- Rocking lever that carries one drive wheel and one front castor of a pallet robot. One each side, 800 a year.
- Datum: wheel axle; forward is negative.
- Gearbox at 0: 90 mm pilot, six M6 screws on a 105 circle. Its flange bears on the lever's inner face, 300 mm from the robot's centre.
- Hinge hub at -200, level with the axle: 52 mm pilot, four M8 screws on a 70 circle.
- A cross plate, 100 wide and 15 thick, carries the castor. It is centred at -400 with its underside 10 above the axle; the castor stands 200 from the robot's centre.
- Spring support on the outer face at -124.
- Room: frame up to 297 from the centre, wheel rim from 320.
- Hinge load about 6 kN when braking, half to each wheel.

Twisting sets the thickness. The castor stands 107.5 mm inboard of the lever's middle, so its 3 kN gives 322 N m. At the weakest place, 58 mm deep beside the cross plate, 15 mm plate sees 322,000 / (0.280 x 58 x 15²) = 88 MPa in shear, 0.280 being the handbook factor for a section 3.9 times as deep as thick; 10 mm would see 322,000 / (0.297 x 58 x 10²) = 187 and twist far more. Fifteen still leaves 5 mm to the wheel rim. Bending at the hinge adds little: 600 N m on the 100 mm depth, less the bore, gives 28 MPa.

S355 plate is plasma cut to outline. Both bores and the cross plate's seat are then cut in one set-up, so that axle, hinge and castor stay in line without fitting.

The front end steps down to form a corner in which the cross plate is welded, with a small relief at its root. All holes go right through, so the same flat piece serves left and right.

The model, in build123d:

```python
"""Swing arm, lying flat: the wheel axle is the origin, the front is toward -x, up is +y and the thickness runs along z."""

import math
from build123d import *

CLEAR = {3: 3.2, 5: 5.5, 6: 6.6, 8: 9, 10: 11}
CASTOR_Y = 400
CASTOR_H = 110
HINGE_Y = -CASTOR_Y / 2
ARM_T = 15
ARM_H = 100
ARM_BOSS_R = 62
ARM_END, ARM_NECK, ARM_RELIEF = -430, (-305, 135), (10, 2)
SWING_PLATE_W = 100
BARREL_D = 52
BARREL_PCD = 70
WHEEL_D = 200
AXLE_Z = WHEEL_D / 2
GEARBOX_D = 90
GEARBOX_PCD = 105


def ring_of(diameter, count, start=0):
    return [polar(diameter / 2, start + 360 * k / count) for k in range(count)]


def polar(radius, degrees):
    return radius * math.cos(math.radians(degrees)), radius * math.sin(math.radians(degrees))


GEARBOX_HOLES, BARREL_HOLES = ring_of(GEARBOX_PCD, 6, 30), ring_of(BARREL_PCD, 4, 45)
ARM_TAPS = [(HINGE_Y + u, v) for u, v in BARREL_HOLES]
ARM_STEP = (SWING_PLATE_W / 2 + 0.5 - CASTOR_Y, CASTOR_H - AXLE_Z)  # the swing plate is welded into this corner


def arm_outline(stock=0):
    (y, z), (wide, deep), half = ARM_STEP, ARM_RELIEF, ARM_H / 2
    neck, low = ARM_NECK[0], ARM_NECK[1] - AXLE_Z
    step = [(y, low), (y, z - deep), (y - wide, z - deep), (y - wide, z + stock), (ARM_END, z + stock)]
    with BuildSketch() as outline:
        Polygon((0, -half), (0, half), (neck, half), (neck + low - half, low), *step, (ARM_END, -half / 2), (y - wide, -half), align=None)
        Circle(ARM_BOSS_R)
    return outline.sketch


with BuildPart() as arm:
    extrude(arm_outline(), amount=ARM_T)
    for places, d in (([(0, 0)], GEARBOX_D), (GEARBOX_HOLES, CLEAR[6]), ([(HINGE_Y, 0)], BARREL_D), (ARM_TAPS, 8)):
        with Locations(places):
            Hole(d / 2)

result = arm.part
```
